Housing of a 100 W servo motor. Distances run rearward from the mounting face; x is across and y up from the shaft axis.
- Machine: 40 mm square flange, pilot 30 h7 × 3; two M4 screws with 7 mm heads at ±(16.3, 16.3), driven from behind.
- Front bearing: 19 × 6, at 1 to 7 mm, a 1 mm wave spring ahead of it; 8 mm shaft passes.
- Steel stator: 36.02 diameter, 13 to 49 mm, clocked by a 2 mm pin from above at 48.4; coil ends reach forward to 8.
- Rear bracket: 36.15 spigot, 4.75 long; joint at 65.5; M3 screws at (−17, 15.5) and each quarter turn; 2 mm dowel at (17, 12).
- Power socket: seat at y = 20, centred at 54.8; M2 screws at x ±11.3; plug's M2 screws at x ±11.2, 6.15 fore and aft; tails enter at 57.5, 11 mm wide.
- 87 N on the bearing, 0.95 N m, IP67.
- 100,000 a year.

Flange, bearing boss and stator tube belong in one piece, because heat and torque both go to the flange. At this volume that means an A380 die casting, machined only at seats, faces and holes.

The stator bore is 36.00, so the warmed frame shrinks on with 0.02 mm. Each flange screw gets a corner relief of 3.7 mm radius, which lets its 7 mm head pass and leaves 1.3 mm of wall over the stator. The upper relief stops at 46.5 mm, which leaves about 1.4 mm of metal to a plug screw's hole.

The bearing seat is 19.01 mm, so the outer ring can slide against its spring. A cored trough around the boss leaves 2.2 mm behind the mounting face, which avoids a thick lump of metal there. A 13 × 7 mm window admits the socket's tails. At the rear, a 36.2 mm register takes the bracket's spigot, with a chamfer to lead its seal in.

The part in build123d (millimetres):

```python
"""Frame."""

import functools
import math
from build123d import *

FLANGE, FLANGE_T, FLANGE_LAND = 40, 6, 5.3
PILOT_D, PILOT_H, DRAIN_W = 30, 3, 5
DRAIN_ID, DRAIN_OD, DRAIN_DEEP = 22.4, 26, 2
MOUNT_PCD, MOUNT_HOLE = 46, 4.3
MOUNT_XY = MOUNT_PCD / 2 * math.cos(math.radians(45))
LEAD_IN = 0.3
DRAFT, CORE_DRAFT = 1, 3
FRAME_L, BODY, CORNER_R = 65.5, 39.4, 3
BAND_X, BAND = 64, 39
RELIEF_R, RELIEF_FLARE, RELIEF_DRAFT, RELIEF_END_X = 3.7, 4, 3, 50
UPPER_RELIEF_END_X = 46.5  # leaves metal for a plug screw
HEAD_ROOM_R, HEAD_ROOM_L, HEAD_ROOM_RUN = 4.2, 2, 1.3
GROOVE_X, GROOVE_L, GROOVE_W, GROOVE_DEEP, GROOVE_Y = 35, 51.6, 2.6, 1.2, 10
PAD_W, PAD_L, PAD_Y = 33.2, 18, 20
POWER_X = 54.8
WINDOW_X, WINDOW_W, WINDOW_L = 56.5, 13, 7
STATOR_D, STEP_D, STEP_X = 36, 35.3, 9
REGISTER_D, REGISTER_L = 36.2, 5.5
BOSS_D, BOSS_X, TROUGH_D, TROUGH_X = 24, 7.6, 34.2, 2.2
SHAFT_HOLE, WASHER_LAND_D, WASHER_RELIEF = 9, 14.6, 0.5
TIE_SCREW = 3
TIE_DEEP = 6.7
TIE_AT = (-17, 15.5)  # near upper corner; the others follow at quarter turns
DOWEL_AT = (17, 12)
DOWEL_D = 2
DOWEL_IN = 4.4
STATOR_KEY_X = 48.4
STATOR_KEY_L = 4
FRONT_BEARING = (8, 19, 6, 11.5)
SEAT_PLAY = 0.01
STACK_X = 13
PLUG_SCREW = 2
SOCKET_SCREW = 2
SOCKET_SCREW_SPAN = 22.6
SOCKET_SCREW_DEEP = 4
PLUG_HOLE_SPAN = (12.3, 22.4)
PLUG_SCREW_DEEP = 3.7  # the plug's four M2 screws pass through the socket into the frame
UP = (Align.CENTER, Align.CENTER, Align.MIN)
DOWN = (Align.CENTER, Align.CENTER, Align.MAX)


def turned_by(point, angle):
    c, s = math.cos(math.radians(angle)), math.sin(math.radians(angle))
    return point[0] * c - point[1] * s, point[0] * s + point[1] * c


def around(point, count):
    return [turned_by(point, k * 360 / count) for k in range(count)]


def grid(span_x, span_y):
    return [(i * span_x / 2, j * span_y / 2) for i in (-1, 1) for j in (-1, 1)]


def half_section(points):
    """The section of a round shape, from (diameter, z) corners."""
    with BuildSketch(Plane.XZ) as section:
        Polygon(*[(d / 2, z) for d, z in points], align=None)
    return section.sketch


def above(y, z):
    """The plane at height y over the axis, with its x across the motor."""
    return Plane(origin=(0, y, z), x_dir=(1, 0, 0), z_dir=(0, 1, 0))


MOUNT_HOLES = around((MOUNT_XY, MOUNT_XY), 2)
TIE_HOLES = around(TIE_AT, 4)
SOCKET_HOLES, PLUG_HOLES = around((0, -SOCKET_SCREW_SPAN / 2), 2), grid(*PLUG_HOLE_SPAN)
STATOR_KEY_AT = (STATOR_KEY_X - POWER_X, 0)
PAD = Plane(origin=(0, PAD_Y, POWER_X), x_dir=(0, 0, 1), z_dir=(0, 1, 0))


def relief_outline(radius, z):
    """Room for a flange screw and its key, open toward the corner."""
    touch = turned_by((-radius, 0), RELIEF_FLARE)
    mouth = turned_by((-radius, 3 * radius), RELIEF_FLARE)
    with BuildSketch(Plane(origin=(MOUNT_XY, MOUNT_XY, z))) as outline:
        with BuildLine():
            RadiusArc(touch, touch[::-1], -radius)
            Polyline(touch[::-1], mouth[::-1], (3 * radius, 3 * radius), mouth, touch)
        make_face()
    return outline.sketch


def corner_relief(end_x):
    """The screw's seat is square to its hole; the rear end has the slide's whole draft."""
    lean = math.tan(math.radians(RELIEF_DRAFT))
    step = FLANGE_T + HEAD_ROOM_L
    with BuildPart() as relief:
        extrude(relief_outline(RELIEF_R, step), amount=end_x + 2 - step)
        extrude(relief_outline(HEAD_ROOM_R, step), amount=-HEAD_ROOM_L)
        loft([relief_outline(HEAD_ROOM_R, step), relief_outline(RELIEF_R - 0.1, step + HEAD_ROOM_RUN)], ruled=True)
        split(bisect_by=Plane((MOUNT_XY, MOUNT_XY, end_x), z_dir=(lean, lean, -1)))
    return relief.part


@functools.cache
def frame_skin():
    """The frame's outside, as the die leaves it between the two machined ends."""
    with BuildPart() as skin:
        with BuildSketch(Plane.XY.offset(FLANGE_LAND)) as flange:
            RectangleRounded(FLANGE, FLANGE, CORNER_R)
        extrude(amount=-FLANGE_LAND, taper=DRAFT)
        extrude(flange.sketch, amount=FLANGE_T - FLANGE_LAND, taper=35)
        with BuildSketch(Plane.XY.offset(FLANGE_LAND)):
            RectangleRounded(BODY, BODY, CORNER_R)
        extrude(amount=BAND_X - FLANGE_LAND)
        with BuildSketch(Plane.XY.offset(BAND_X)):
            RectangleRounded(BAND, BAND, CORNER_R)
        extrude(amount=FRAME_L - BAND_X, taper=2 * DRAFT)
        with BuildSketch(above(BODY / 2, POWER_X)):
            RectangleRounded(PAD_W, PAD_L, 1)
        extrude(amount=PAD_Y - BODY / 2, taper=20)
        add(corner_relief(UPPER_RELIEF_END_X), mode=Mode.SUBTRACT)
        add(corner_relief(RELIEF_END_X), rotation=(0, 0, 180), mode=Mode.SUBTRACT)
        for side in (-1, 1):
            with BuildSketch(Plane((side * BODY / 2, 0, GROOVE_X), x_dir=(0, 0, 1), z_dir=(-side, 0, 0))):
                with Locations((0, GROOVE_Y), (0, -GROOVE_Y)):
                    RectangleRounded(GROOVE_L, GROOVE_W, 0.6)
            extrude(amount=GROOVE_DEEP, taper=20, mode=Mode.SUBTRACT)
    return skin.part


@functools.cache
def lead_window():
    with BuildPart() as window:
        with BuildSketch(above(PAD_Y, WINDOW_X)):
            RectangleRounded(WINDOW_W, WINDOW_L, 2)
        extrude(amount=-5, taper=CORE_DRAFT)
    return window.part


@functools.cache
def pilot_drain():
    """A ring groove in the pilot's face, with a slot out through its rim."""
    with BuildPart() as drain:
        with BuildSketch(Plane.XY.offset(DRAIN_DEEP - PILOT_H)) as plan:
            Circle(DRAIN_OD / 2)
            Rectangle(DRAIN_W, PILOT_D / 2 + 2, align=(Align.CENTER, Align.MIN))
            fillet([v for v in plan.vertices() if v.Y > DRAIN_ID / 2], 0.8)
            Circle(DRAIN_ID / 2, mode=Mode.SUBTRACT)
        extrude(amount=-PILOT_H, taper=-CORE_DRAFT)
        fillet(drain.edges().group_by(Axis.Z)[-1], 0.5)
    return drain.part


def trough():
    """The cored ring round the front bearing's boss, as (diameter, z) corners."""
    lean = 2 * math.tan(math.radians(CORE_DRAFT)) * (BOSS_X - TROUGH_X)
    return [(BOSS_D - lean, BOSS_X), (BOSS_D, TROUGH_X + 0.8), (BOSS_D + 1.6, TROUGH_X),
            (TROUGH_D - lean - 1.6, TROUGH_X), (TROUGH_D - lean, TROUGH_X + 0.8), (TROUGH_D, STEP_X)]


seat = FRONT_BEARING[1] + SEAT_PLAY
register_x = FRAME_L - REGISTER_L
with BuildPart() as frame:
    add(frame_skin())
    Cylinder(PILOT_D / 2, PILOT_H, align=DOWN)
    chamfer(frame.edges().group_by(Axis.Z)[0], LEAD_IN)
    revolve(half_section([
        (0, -PILOT_H), (SHAFT_HOLE, -PILOT_H), (SHAFT_HOLE, -WASHER_RELIEF), (WASHER_LAND_D - 1, -WASHER_RELIEF), (WASHER_LAND_D, 0),
        (seat, 0), (seat, BOSS_X - 0.5), (seat + 1, BOSS_X), *trough(), (STEP_D, STEP_X), (STEP_D, STACK_X), (STATOR_D, STACK_X),
        (STATOR_D, register_x - 0.5), (REGISTER_D, register_x), (REGISTER_D, FRAME_L - 0.8), (REGISTER_D + 0.6, FRAME_L), (0, FRAME_L),
    ]), Axis.Z, mode=Mode.SUBTRACT)
    add(lead_window(), mode=Mode.SUBTRACT)
    add(pilot_drain(), mode=Mode.SUBTRACT)
    with Locations(*MOUNT_HOLES):
        Cylinder(MOUNT_HOLE / 2, FLANGE_T + 1, align=UP, mode=Mode.SUBTRACT)
    with Locations(Plane.XY.offset(FRAME_L)):
        with Locations(*TIE_HOLES):
            Hole(TIE_SCREW / 2, TIE_DEEP)
        with Locations(DOWEL_AT):
            Hole(DOWEL_D / 2, DOWEL_IN)
    with Locations(PAD):
        with Locations(*SOCKET_HOLES):
            Hole(SOCKET_SCREW / 2, SOCKET_SCREW_DEEP)
        with Locations(*PLUG_HOLES):
            Hole(PLUG_SCREW / 2, PLUG_SCREW_DEEP)
        with Locations(STATOR_KEY_AT):
            Hole(DOWEL_D / 2, STATOR_KEY_L)

result = frame.part
```
